Metal evaporates from the hot electrodes of our vacuum gauge and would slowly coat the insulators above them until they leak. Design the screen between the two; 3,000 a year.

It sits in the Kovar header's skirt, in a Ø30 bore that steps in to Ø28. The step faces down towards the electrodes and is the datum. The insulators, Ø3.9, end 1.2 mm above it. Seven Ø1.2 conductors pass through along the axis, at x, y = (0, ±2.98), (4.7, 6.5), (−5.2, 6.5), (0, ±10.6) and (9, −0.69). They carry up to 225 V, while the header is earthed. The screen goes in from below, over the conductors, and carries no load but its own weight. It must not hold gas.

A flat disc is enough, because the step already gives it a seat. I use 0.3 mm stainless sheet, which is clean in vacuum once electropolished and takes a few laser tacks to the step.

At Ø29.6 it drops into the Ø30 bore and overlaps the Ø28 step by 0.8 mm all round.

The seven holes are a compromise. Larger ones insulate better, smaller ones screen better. At Ø3.2 each hole is smaller than the Ø3.9 insulator above it, so the ceramic's flank lies behind metal. The gap to a centred conductor is 1.0 mm, or 0.8 mm if the disc sits hard to one side, and that needs watching on the 225 V pins. Both figures hold only while the holes line up. Nothing in the round bore sets the disc's angle, and a turn of 5.4° brings it against the conductors at (0, ±10.6). So slip a sleeve, Ø1.3 inside and Ø3.1 outside, over each of those two while the disc is tacked, then take the sleeves off. That keeps every gap above 0.8 mm.

Laser cutting makes outline and holes in one pass, with no press tool to pay for.

CAD program (build123d, mm):

```python
"""Shield. Its lower face is at z = 0; the upper one, at z = SHEET_T, lies against the header's step."""

from math import radians, sin
from build123d import *

PIN_D = 1.2
SHIELD_D, SHIELD_HOLE, SHEET_T = 29.6, 3.2, 0.3
CAGE_D = 23
GRID_D = 8
GRID_WIRE = 0.2
GRID_TAIL, GRID_BEND_R, GRID_POST_D = 6, 0.5, 0.5
FILAMENT_WIRE, FILAMENT_LEG, FILAMENT_LEAN, FILAMENT_R = 0.15, 28, 3.5, 0.6
GRID_PIN_Y = GRID_TAIL + GRID_BEND_R
ROD_X = 9
HOOK_WIRE = 0.15
WRAP_R = (PIN_D + HOOK_WIRE) / 2 + 0.01
FILAMENT_FOOT = FILAMENT_R + FILAMENT_LEG * sin(radians(FILAMENT_LEAN))
FILAMENT_PINS = [(0, side * (FILAMENT_FOOT + (PIN_D + FILAMENT_WIRE) / 2)) for side in (1, -1)]
GRID_POST = (-(GRID_D + GRID_WIRE + GRID_POST_D) / 2, GRID_PIN_Y)
GRID_PINS = [((GRID_D + GRID_WIRE + PIN_D) / 2, GRID_PIN_Y), (GRID_POST[0] - (GRID_POST_D + PIN_D) / 2, GRID_PIN_Y)]
CAGE_POSTS = [(0, side * (CAGE_D / 2 - SHEET_T - PIN_D / 2)) for side in (-1, 1)]
ROD = (ROD_X, -WRAP_R)
SHORT_PINS = [*FILAMENT_PINS, *GRID_PINS]
BUSHES = [*SHORT_PINS, *CAGE_POSTS, ROD]
UP = (Align.CENTER, Align.CENTER, Align.MIN)

with BuildPart() as shield:
    Cylinder(SHIELD_D / 2, SHEET_T, align=UP)
    with Locations(*BUSHES):
        Hole(SHIELD_HOLE / 2)

result = shield.part
```
